Under each stack of eight prismatic cells in a home battery, a plate takes the clamping force, 3 kN when new and 30 kN once the cells have swollen, and forms the module's foot; 4,000 are needed a year. Measured forward from the module's back face and down from the stack, the cells cover 1 to 205.5 mm, 173.7 wide; four M8 rods pass at 50.3 and 156.3 mm, 93.5 either side of the middle, each pair through a cross tube 40 wide and 20 high; a retainer's tenon, 48 x 2.3 mm, enters with its front at 210.8 mm, pushing forward with 3.3 kN in a 15 g shock. The module stands 27 mm down on two beams, bolts to the front one's face at 224 mm by M6, 43 down and 80 either side, is hoisted by an M6 eye in front, and has a neighbour at 240 mm pitch.

The cross tubes carry the bending from rod to rod, so the plate only has to spread the cells' pressure onto them. It is a tray of 3.04 mm S235, laser-cut, with four flanges folded down.

The flanges matter for strength. The cells press with 30,000/(204.5 x 173.7) = 0.84 MPa and reach 29 mm past the tubes. Flat sheet there would see 0.84 x 29²/2 = 355 N·mm per mm, about 230 MPa of 235. The folded edges share that load.

Three flanges are 27 mm high, so the module stands on them with the 20 mm tubes 4 mm clear of the beams. The front one is 52 mm and overlaps the front beam, with two 7 mm bolt holes and one 8.7 mm hole for the hoist's press nut.

A slot takes the tenon with 0.1 mm of play in front. Its edge bears 3,300/(48 x 3.04) = 23 MPa. Wide round reliefs separate the bends at the corners.

CAD program (build123d, mm):

```python
"""Lower end plate. It lies flanges down; the long one is the module's foot. A slot takes the retainer's tenon.

It is drawn upside down: z counts down from the stack. The module's back face is at x = 120, and forward is -x.
"""

from build123d import *

RIGHT, LEFT = -1, 1
SIDES = (RIGHT, LEFT)
UP = (0, 0, 1)
THIN = 1.52
WALL = 1.9
MEDIUM = 2.28
THICK = 3.04
BEND = {THIN: 2, WALL: 2, MEDIUM: 2.5, THICK: 3.5}
CLEAR = {3: 3.4, 4: 4.5, 6: 6.6, 8: 9}
CLINCH = {3: (4.2, 6.3, 1.5), 4: (5.4, 7.9, 2), 6: (8.7, 11, 4)}  # shank, body, height
CLINCH_HOLE = {d: sizes[0] for d, sizes in CLINCH.items()}
STIFFENER_W = 56
STIFFENER_TOP = 105
RAIL_X = 120
CASTER_X = (-76, 107)
CELL_H = 204.5
BACK_LINER_T = 1
END_PLATE_W = 232
END_FLANGE = 27
TRAY_RELIEF = 10
CELL_BASE_X = RAIL_X - BACK_LINER_T
CELL_TOP_X, CELL_MID_X = CELL_BASE_X - CELL_H, CELL_BASE_X - CELL_H / 2
STACK_Z = STIFFENER_TOP + END_FLANGE
ROD_PITCH = (106, 187)
FOOT_X = CASTER_X[0] - STIFFENER_W / 2 - THICK
FOOT_H, FOOT_BOLT_Z, FOOT_BOLT_PITCH = 52, 89, 160
EYE_H = 20
RETAINER_X = CELL_TOP_X - 3
TENON_W = 48
TENON_PLAY = 0.1
LINK_HOLE = 7


def at_x(x):
    """Sketch plane in y and z."""
    return Plane.YZ.offset(x)


def at_y(y):
    """Sketch plane in x and z; it extrudes toward -y."""
    return Plane.XZ.offset(-y)


def corners(pitch, centre=(0, 0)):
    return [(centre[0] + i * pitch[0] / 2, centre[1] + j * pitch[1] / 2) for i in SIDES for j in SIDES]


def outline(plane, points):
    """A polygon; a third number rounds that corner."""
    with BuildSketch(plane) as sketch:
        Polygon(*[p[:2] for p in points], align=None)
        for point in points:
            if len(point) == 3:
                fillet(sketch.vertices().sort_by_distance(point[:2])[0], point[2])
    return sketch.sketch


def patch(plane, us, vs, radius=0):
    """A rectangle between two pairs of limits."""
    rounding = (radius,) if radius else ()
    return outline(plane, [(us[i], vs[j], *rounding) for i, j in ((0, 0), (1, 0), (1, 1), (0, 1))])


def folded(plane, path, t, radius=None):
    """Section of bent sheet: one face follows the path, and the metal lies to its left."""
    radius = radius or BEND[t]
    ways = [(Vector(b) - Vector(a)).normalized() for a, b in zip(path, path[1:])]
    near, far = [], []
    for point, before, after in zip(path, [ways[0], *ways], [*ways, ways[-1]]):
        mitre = Vector(point) + Vector(UP).cross(before + after) * t / (1 + before.dot(after))
        turn = before.cross(after).Z
        radii = (radius + t, radius) if turn > 0 else (radius, radius + t)
        near.append((*point, radii[0]) if before != after else point)
        far.append((mitre.X, mitre.Y, radii[1]) if before != after else (mitre.X, mitre.Y))
    return outline(plane, near + far[::-1])


def holes(plane, spots, d, reach=5):
    """Cuts round holes to both sides of the plane."""
    with BuildSketch(plane) as sketch:
        with Locations(*spots):
            Circle(d / 2)
    extrude(sketch.sketch, reach, both=True, mode=Mode.SUBTRACT)


def end_plate(front_x, front_h, back_h):
    """Tray with its web on z = 0 and four flanges turned up, away from the cells; a wide round relief lies where two bends meet."""
    zone, half, length = BEND[THICK] + THICK, END_PLATE_W / 2, RAIL_X - front_x
    inset = zone + TRAY_RELIEF
    with BuildPart() as plate:
        extrude(folded(at_y(0), [(front_x, front_h), (front_x, 0), (RAIL_X, 0), (RAIL_X, back_h)], THICK), half - inset, both=True)
        extrude(folded(at_x(front_x + inset), [(-half, END_FLANGE), (-half, 0), (half, 0), (half, END_FLANGE)], THICK), length - 2 * inset)
        nooks = corners((length - 2 * inset, END_PLATE_W - 2 * inset), (front_x + length / 2, 0))
        fillet([plate.edges().filter_by(Axis.Z).sort_by_distance(nook)[0] for nook in nooks], TRAY_RELIEF - 0.5)
        holes(Plane.XY, corners(ROD_PITCH, (CELL_MID_X, 0)), CLEAR[8])
        holes(at_x(front_x), [(0, EYE_H)], CLINCH_HOLE[6])  # for the hoist's eye bolt
    return plate.part


slot_x, slot_y = RETAINER_X - MEDIUM - TENON_PLAY, TENON_W / 2 + TENON_PLAY
with BuildPart() as plate:
    add(end_plate(FOOT_X, FOOT_H, END_FLANGE))
    holes(at_x(FOOT_X), [(i * FOOT_BOLT_PITCH / 2, STACK_Z - FOOT_BOLT_Z) for i in SIDES], LINK_HOLE)
    extrude(patch(Plane.XY, (slot_x, slot_x + THICK), (-slot_y, slot_y)), THICK, mode=Mode.SUBTRACT)

result = plate.part
```
